Positions in mm from the motor's mounting face, plus toward the driven machine.

- Job: the one shaft of a servo motor, carrying rotor, brake hub and encoder. Up to 3000 rpm.
- Output: 35 h6 to +79; key 10 x 8 x 63 centred at +37.5, 5 deep; M12 centre thread.
- Shaft seal, 40 bore: +2 to -5.
- Front bearing, 45 bore: -12 to -31, fixed both ways.
- Rotor core, 48 bore: -52 to -152, with a 5 mm plate at each end; key 14 x 9 x 100.
- Rear bearing, 35 bore: -179 to -196.
- Brake hub, 25 bore: -231 to -261, shrunk on; key 8 x 7 x 28; 50 N m.
- Dust seal, 20 bore: -268 to -275.
- Encoder: 1:10 taper, 9 across at -285, 10 long, drawn up by an M4 screw.
- Loads: 70 N m peak; 1470 N radial at +39.5; 490 N axial.
- 3,000 a year.

Everything fits on one bar of C45, turned and then ground where bearings, seals and encoder run.

The 40 and 20 mm seal tracks are induction hardened ahead of grinding: at least 55 HRC, and at least 0.3 mm deep once ground. At 3000 rpm the 40 mm track runs at 6.3 m/s, which calls for 55 HRC; untreated C45 has only about 200 HB, and the lips would wear grooves in it and leak. The hardened bands are as wide as the seals, +2 to -5 and -268 to -275, which keeps them 4 mm or more from the keyways and circlip grooves.

A 54 mm collar between front bearing and rotor is the largest diameter. From there every step gets smaller toward both ends, so bearings, rotor and hub slide on from the ends and stop on shoulders. The collar also takes the force when the rear bearing is pressed on.

The highest nominal stress I find is at the brake hub's keyway, where 21 mm of depth remains: 50 N m makes 27 MPa of shear. At the output keyway 30 mm remains: 1470 N x 33.5 mm bends it to 19 MPa, and the peak torque adds 13 MPa of shear. C45 carries both easily.

The bearing seats are k6 and the hub's seat s6. Circlip grooves of 42.5 and 23.9 mm hold the front bearing and the hub. The taper ends at -295 with an M4 thread, 11 mm deep.

The model, in build123d:

```python
"""Shaft."""

from math import radians, tan
from build123d import *

LEAD = 0.5                 # lead-in chamfers
PITCH = {2: 0.4, 2.5: 0.45, 3: 0.5, 4: 0.7, 5: 0.8, 6: 1, 8: 1.25, 12: 1.75}
TAP_DRILL = {2: 1.6, 2.5: 2.05, 3: 2.5, 4: 3.3, 5: 4.2, 6: 5, 8: 6.8, 12: 10.2}
FLANGE_T = 20
HOUSING_L = 172
MIDDLE_T = 10
BRAKE_HOUSING_L = 73
REAR_T = 9
Z_HOUSING = -FLANGE_T
Z_MIDDLE = Z_HOUSING - HOUSING_L
Z_BRAKE = Z_MIDDLE - MIDDLE_T
Z_REAR = Z_BRAKE - BRAKE_HOUSING_L
Z_ENCODER = Z_REAR - REAR_T
FRONT_BEARING, REAR_BEARING = (45, 85, 19), (35, 72, 17)
FRONT_SEAL, REAR_SEAL = (40, 55, 7), (20, 35, 7)   # their tracks are induction hardened ahead of grinding: 55 HRC or more, at least 0.3 deep once ground
Z_FRONT_BEARING = -12
Z_REAR_BEARING = Z_MIDDLE + 13
Z_RETAINER = Z_FRONT_BEARING - FRONT_BEARING[2]
SHEET = 0.5
SHEETS = 200
STACK = SHEET * SHEETS
Z_STACK = Z_HOUSING - 32
Z_STACK_END = Z_STACK - STACK
CORE_BORE = 48
BALANCE_T = 5
SHAFT_D, SHAFT_OUT, END_THREAD = 35, 79, 25
OUTPUT_KEY = (10, 8, 63, 5, 37.5)
ROTOR_KEY = (14, 9, STACK, 5.5, Z_STACK - STACK / 2)
COLLAR_D, HUB_BORE, HUB_L, Z_HUB = 54, 25, 30, Z_BRAKE - 29
HUB_FIT = 0.04                                          # H7/s6: the brake hub is shrunk on, and carries 130 N m without its key
HUB_KEY = (8, 7, 28, 4, Z_HUB - HUB_L / 2)
FRONT_CLIP, HUB_CLIP = (42.5, 1.75, 52), (23.9, 1.2, 30)   # DIN 471: groove, thickness, outside
TAPER_D, TAPER_L, Z_TAPER = 9, 10, Z_ENCODER - 1        # 1:10, for the encoder


def half_section(points):
    """A turned profile of (radius, z) corners, to revolve about z."""
    with BuildSketch(Plane.XZ) as section:
        with BuildLine():
            Polyline(*points, close=True)
        make_face()
    return section.sketch


def ring_section(bore, outside, width, bore_lead=0.0, outside_lead=0.0):
    """A ring from z = 0 down to -width, with chamfers on its bore or its outside."""
    a, b, i, o = bore / 2, outside / 2, bore_lead, outside_lead
    corners = [(a, -i), (a + i, 0), (b - o, 0), (b, -o), (b, o - width), (b - o, -width), (a + i, -width), (a, i - width)]
    return half_section(list(dict.fromkeys(corners)))


def drill_depth(size, thread):
    return thread + 2 * PITCH[size]


def blind_hole(d, depth):
    """A drilled hole with its 140 degree point, from z = 0 downward."""
    with BuildPart() as hole:
        revolve(half_section([(0, 0), (d / 2, 0), (d / 2, -depth), (0, -depth - d / 2 * tan(radians(20)))]), Axis.Z)
    return hole.part


def tapped_hole(size, thread):
    with BuildPart() as hole:
        add(blind_hole(TAP_DRILL[size], drill_depth(size, thread)))
        Cylinder(size / 2, thread, align=(Align.CENTER, Align.CENTER, Align.MAX))
    return hole.part


def back_face(z, x=0, y=0):
    """A place on a face that looks away from the drive end."""
    return Location((x, y, z), (180, 0, 0))


def top_face(y, x, z):
    """A place on a face that looks up."""
    return Location((x, y, z), (-90, 0, 0))


Z_REAR_SEAT_END = Z_REAR_BEARING - REAR_BEARING[2] - 1
Z_TAPER_END = Z_TAPER - TAPER_L
SHAFT_STEPS = [   # diameter, from, to, lead-in at the end that faces away from the collar
    (SHAFT_D, SHAFT_OUT, 5, 1), (FRONT_SEAL[0], 5, Z_FRONT_BEARING + 6, 1), (FRONT_BEARING[0] + 0.01, Z_FRONT_BEARING + 6, Z_RETAINER, LEAD),
    (COLLAR_D, Z_RETAINER, Z_STACK + BALANCE_T, 0),
    (CORE_BORE + 0.05, Z_STACK + BALANCE_T, Z_STACK_END - BALANCE_T - 2, 1), (42, Z_STACK_END - BALANCE_T - 2, Z_REAR_BEARING, LEAD),
    (REAR_BEARING[0] + 0.01, Z_REAR_BEARING, Z_REAR_SEAT_END, LEAD), (32, Z_REAR_SEAT_END, Z_HUB, LEAD),
    (HUB_BORE + HUB_FIT, Z_HUB, Z_HUB - HUB_L - 4, LEAD), (REAR_SEAL[0], Z_HUB - HUB_L - 4, Z_REAR - 5, 1)]
SHAFT_FRONT = [p for d, a, b, c in SHAFT_STEPS[:3] for p in ((d / 2 - c, a), (d / 2, a - c), (d / 2, b))] + [(COLLAR_D / 2, Z_RETAINER)]
SHAFT_REAR = [(COLLAR_D / 2, SHAFT_STEPS[3][2])] + [p for d, a, b, c in SHAFT_STEPS[4:] for p in ((d / 2, a), (d / 2, b + c), (d / 2 - c, b))] + [
    (TAPER_D / 2 + (Z_REAR - 5 - Z_TAPER) / 20, Z_REAR - 5), (TAPER_D / 2 - TAPER_L / 20, Z_TAPER_END)]
CLIP_GROOVES = [(FRONT_CLIP[0], Z_FRONT_BEARING, FRONT_CLIP[1] + 0.1), (HUB_CLIP[0], Z_HUB - HUB_L - HUB_CLIP[1] - 0.1, HUB_CLIP[1] + 0.1)]   # diameter, from, width
KEYWAYS = [(OUTPUT_KEY, SHAFT_D), (ROTOR_KEY, CORE_BORE), (HUB_KEY, HUB_BORE)]
TAPER_THREAD = 11


def key_floor(key, shaft):
    return top_face(shaft / 2 - key[3], 0, key[4]) * Rot(0, 0, 90)


with BuildPart() as shaft:
    revolve(half_section([(0, SHAFT_OUT), *SHAFT_FRONT, *SHAFT_REAR, (0, Z_TAPER_END)]), Axis.Z)
    for d, z, width in CLIP_GROOVES:
        revolve(Pos(0, 0, z + width) * ring_section(d, COLLAR_D, width), Axis.Z, mode=Mode.SUBTRACT)
    for key, d in KEYWAYS:
        with BuildSketch(Plane(key_floor(key, d))):
            SlotOverall(key[2], key[0])
        extrude(amount=key[1], mode=Mode.SUBTRACT)
    with Locations((0, 0, SHAFT_OUT)):
        add(tapped_hole(12, END_THREAD), mode=Mode.SUBTRACT)
    with Locations(back_face(Z_TAPER_END)):
        add(tapped_hole(4, TAPER_THREAD), mode=Mode.SUBTRACT)

result = shaft.part
```
